Design the input gear of a wheel's reduction gear: it has 25 teeth of module 0.8 and 20° pressure angle, and drives three 50-tooth wheels whose axes lie 30 mm from its own, with 4.5 N m in either direction at 2,300 rpm, in grease. It is carried by a steel hub with a 17.5 mm bore; from that hub's end face, the bore runs 9 mm back, the three wheels occupy 1 to 9 mm forward, and a fixed carrier begins at 11 mm. A fixed axle of 14.5 mm diameter passes through the middle, the three wheels are slid on together from the front at assembly, and 240 gears are needed a year.

The tooth load is 4.5 N m/10 mm = 450 N, or 150 N at each wheel if they share evenly. On 8 mm of face that is about 70 MPa at the root, and some 210 MPa if one wheel took it all. Wear on such small teeth matters more, so I use 16MnCr5, hobbed and case hardened.

The teeth are 10 mm wide and overlap the wheels by 1 mm at each end, with 1 mm left to the carrier. Their front ends are chamfered by 0.8 mm, because three wheels must find mesh at once.

The 15 mm bore clears the axle by 0.25 mm and leaves 1.5 mm under the tooth roots. That is too thin for a key, so the gear is held by a pressed shank of 17.54 mm, 8.5 mm long. The shank is smaller than the 18 mm root circle, so the hob runs out over it freely. Shank and bore are ground after hardening.

CAD program (FreeCAD, mm):

```python
"""Sun gear. The end face of its hub lies at z = 107, and the front is toward +z."""

import math
import FreeCAD as App
import Part
from FreeCAD import Vector


def sin(angle):
    return math.sin(math.radians(angle))


def cos(angle):
    return math.cos(math.radians(angle))


def tan(angle):
    return math.tan(math.radians(angle))


def polar(r, angle):
    return r * cos(angle), r * sin(angle)


PRESS = 0.04
EDGE = 0.5
SUN_SHANK_D = 17.5
SUN_BORE = 15
SUN_START, SUN_FACE = 98.5, (107, 117)
TOOTH_LEAD_IN = 0.8  # on the ends of all teeth that slide into mesh
MODULE = 0.8
SUN_TEETH = 25
BACKLASH = 0.1


def contour(z, steps, edge=EDGE, bore=False):
    """Points (r, z) of a turned face that starts at z; steps are (diameter, end). Its exposed corners are chamfered."""
    way, points = -1 if bore else 1, []
    for k, (d, end) in enumerate(steps):
        ends = []
        for other in (k - 1, k + 1):
            rise = way * (d - steps[other][0]) / 2 if 0 <= other < len(steps) else 9
            ends.append(min(edge, 0.4 * (end - z), rise if rise < 0.35 else 0.5 * rise) if rise > 0 and d else 0)
        a, b = ends
        lead_a, lead_b = [edge if 0 < size < 0.1 else size for size in ends]
        points += [(d / 2 - way * a, z), (d / 2, z + lead_a), (d / 2, end - lead_b), (d / 2 - way * b, end)]
        z = end
    return list(dict.fromkeys((round(r, 4), round(z, 4)) for r, z in points))


def half_section(outside):
    points = [*outside, (0, outside[-1][1]), (0, outside[0][1]), outside[0]]
    return Part.Face(Part.makePolygon([Vector(r, 0, z) for r, z in points]))


def turned(outside):
    return half_section(outside).revolve(Vector(0, 0, 0), Vector(0, 0, 1), 360)


def flank(teeth, r, play):
    """Half the angle of an involute tooth (20 degrees) at radius r."""
    pitch = MODULE * teeth / 2
    lean = math.acos(min(pitch * cos(20) / r, 1))
    return math.degrees((math.pi * MODULE / 2 - play) / (2 * pitch) + tan(20) - math.radians(20) - math.tan(lean) + lean)


def gear_flank(teeth):
    """Radii and half angles from root to tip."""
    pitch = MODULE * teeth / 2
    low, high = pitch - 1.25 * MODULE, pitch + MODULE
    start = max(low, pitch * cos(20))
    return [(r, flank(teeth, r, BACKLASH / 2)) for r in dict.fromkeys((low, start, (2 * start + high) / 3, high))]


def gear_outline(teeth, z):
    side, step, edges = gear_flank(teeth), 360 / teeth, []

    def point(r, angle):
        return Vector(*polar(r, angle), z)

    def arc(a, b, c):
        return Part.Arc(a, b, c).toShape()

    for k in range(teeth):
        rise, fall = [[point(r, k * step + way * half) for r, half in side] for way in (-1, 1)]
        if len(rise) > 3:
            edges.append(Part.makeLine(rise[0], rise[1]))
        edges.append(arc(*rise[-3:]))
        edges.append(arc(rise[-1], point(side[-1][0], k * step), fall[-1]))
        edges.append(arc(fall[-1], fall[-2], fall[-3]))
        if len(fall) > 3:
            edges.append(Part.makeLine(fall[1], fall[0]))
        edges.append(arc(fall[0], point(side[0][0], (k + 0.5) * step), point(side[0][0], (k + 1) * step - side[0][1])))
    return Part.Face(Part.Wire(edges))


def tip_d(teeth):
    return MODULE * (teeth + 2)


def gear_blank(teeth, back, front):
    """The turned outside of a gear's teeth, which are chamfered down to their roots at the front."""
    tip, way = tip_d(teeth) / 2, math.copysign(1, front - back)
    return [(tip, back), (tip, front - way * TOOTH_LEAD_IN), (tip - 2.25 * MODULE - 0.1, front)][::int(way)]


def shank(d, start, end):
    """The seat by which a pinion is pressed in, with its lead-in."""
    return [*contour(start, [(d, end)], 0.3)[:2], (d / 2, end)]


SUN_SHANK, SUN_INSIDE = shank(SUN_SHANK_D + PRESS, SUN_START, SUN_FACE[0]), contour(SUN_START, [(SUN_BORE, SUN_FACE[1])], 0.3, bore=True)
SUN_BLANK = gear_blank(SUN_TEETH, *SUN_FACE)


def cut_teeth(teeth, blank):
    """Hobbed teeth on a turned blank."""
    (low, *_, high), tip = [z for r, z in blank], tip_d(teeth) / 2
    toothed = gear_outline(teeth, low).extrude(Vector(0, 0, high - low))
    return toothed.common(turned([(r + (r == tip) * 0.05, z) for r, z in blank]))


sun = cut_teeth(SUN_TEETH, SUN_BLANK)
sun = sun.fuse(turned(SUN_SHANK)).removeSplitter()
sun = sun.cut(turned(SUN_INSIDE)).removeSplitter()

result = sun
Part.show(result)
```
